- Holds the swivel ball of a desk pen socket on an acrylic block, in full view. Heights are from the block's top face.
- Block: a 12.5 mm hole, 12 mm deep, under the foot.
- Ball: 5.5 mm, centre at +9.7, on a 3 mm neck. A 4.4 mm collar starts 5.6 mm from the ball's centre. The stud goes in from below.
- The neck must tilt at least 15° all round and at least 45° toward one side, and stop there.
- A 5.3 mm pressure plate pushes the ball up with 66 N. Its spring stands on an M8 × 1 plug, 9.5 mm long, whose hexagon shoulder seats at −7. A screw pulls the plug down to hold the foot.
- The greased ball should slip at 46 to 100 N mm.
- A hand may push 10 N sideways, 78.6 mm from the ball's centre.
- 10,000 a year.

The ball must be trapped from above yet enter from below, so the inside narrows upward: the M8 thread, a 5.6 mm bore, then a conical seat closing to a 4.8 mm throat, which still passes the collar.

The seat touches the ball 25° above its equator. That turns 66 N into 66 / sin 25° = 156 N of contact force, enough to reach the slip range with grease.

Above the throat the mouth flares, so the neck lies along it at 23°. A notch 3.175 mm wide, one cutter, takes the 3 mm neck down to 68°. The cup is only 8.2 mm across, so the collar stays about 1 mm clear of it there.

The foot spreads to 22.5 mm to cover the hole, and a 12 mm boss locates it. The 4 mm flare radius keeps about 0.8 mm of wall beside the end of the tapping drill.

It is turned from free-cutting brass, milled for the notch, polished and gilded.

The part in FreeCAD (millimetres):

```python
"""Foot."""

from math import cos, radians, sin, tan
import FreeCAD as App
import Part
from FreeCAD import Vector

DRILL_POINT = 0.3
FOOT_D = 22.5
FOOT_RIM = 0.6
FOOT_H = 12.8
FLARE_H = 4.6
FLARE_R = 4
CUP_D, CUP_R, THROAT_D, NOTCH_W = 8.2, 0.6, 4.8, 3.175
BALL_D = 5.5
BALL_Z = 9.7
NECK_D = 3
RIM_TILT, NOTCH_TILT = 23, 68  # the stops: the neck lies along the flared mouth, or along the notch's floor
CUP_BORE, SEAT_ANGLE = 5.6, 25  # the greased ball wedges in a cone under the throat and slips at 80 N mm
BOSS_D = 12
BOSS_L = 7
PLUG_M = 8
PLUG_IN = 9.5
PLUG_HOLE = PLUG_M, 7, PLUG_IN + 1.5, PLUG_IN + 3  # thread, tap drill and their depths

ORIGIN, Z_AXIS = Vector(0, 0, 0), Vector(0, 0, 1)


def half(*points):
    """A half section through (diameter, z) points, to revolve about Z."""
    corners = [Vector(d / 2, 0, z) for d, z in points]
    return Part.Face(Part.makePolygon(corners + corners[:1]))


def tapped(m, drill, thread_depth, drill_depth):
    """Half section of a blind tapped hole that ends in the drill's point."""
    return half((0, 0), (m, 0), (m, thread_depth), (drill, thread_depth), (drill, drill_depth), (0, drill_depth + DRILL_POINT * drill))


def cup_rows():
    """The cup's inside as (diameter, z): the seat, which touches the ball, the throat, and the mouth, which touches the neck."""
    seat, flare = radians(SEAT_ANGLE), radians(RIM_TILT)
    return [*((d, BALL_Z + (BALL_D - d * cos(seat)) / 2 / sin(seat)) for d in (CUP_BORE, THROAT_D)),
            (THROAT_D, BALL_Z + (THROAT_D * cos(flare) - NECK_D) / 2 / sin(flare)),
            (NECK_D / cos(flare) + 2 * (FOOT_H - BALL_Z) * tan(flare), FOOT_H)]


# the notch for the neck
r = NOTCH_W / 2
floor_x = NECK_D / 2
open_x = floor_x - 2 * NOTCH_W
sides = Part.makePolygon([
    Vector(floor_x - r, r, 0),
    Vector(open_x, r, 0),
    Vector(open_x, -r, 0),
    Vector(floor_x - r, -r, 0),
])
floor = Part.Arc(Vector(floor_x - r, -r, 0), Vector(floor_x, 0, 0), Vector(floor_x - r, r, 0)).toShape()
notch = Part.Face(Part.Wire(sides.Edges + [floor])).extrude(Vector(0, 0, CUP_D))
notch.Placement = App.Placement(Vector(0, 0, BALL_Z), App.Rotation(Vector(0, 1, 0), NOTCH_TILT))

foot = half(
    (0, 0), (FOOT_D, 0), (FOOT_D, FOOT_RIM), (CUP_D, FLARE_H), (CUP_D, FOOT_H), (0, FOOT_H)
).revolve(ORIGIN, Z_AXIS, 360)
flare_edge = min(foot.Edges, key=lambda e: e.CenterOfMass.distanceToPoint(Vector(0, 0, FLARE_H)))
foot = foot.makeFillet(FLARE_R, [flare_edge])
top_edge = max(foot.Edges, key=lambda e: e.CenterOfMass.z)
foot = foot.makeFillet(CUP_R, [top_edge])

foot = foot.fuse(Part.makeCylinder(BOSS_D / 2, BOSS_L, Vector(0, 0, -BOSS_L)))
foot = foot.cut(tapped(*PLUG_HOLE).revolve(ORIGIN, Z_AXIS, 360).translated(Vector(0, 0, -BOSS_L)))
foot = foot.cut(half((0, 0), (CUP_BORE, 0), *cup_rows(), (0, FOOT_H)).revolve(ORIGIN, Z_AXIS, 360))
foot = foot.cut(notch)

result = foot.removeSplitter()
Part.show(result)
```
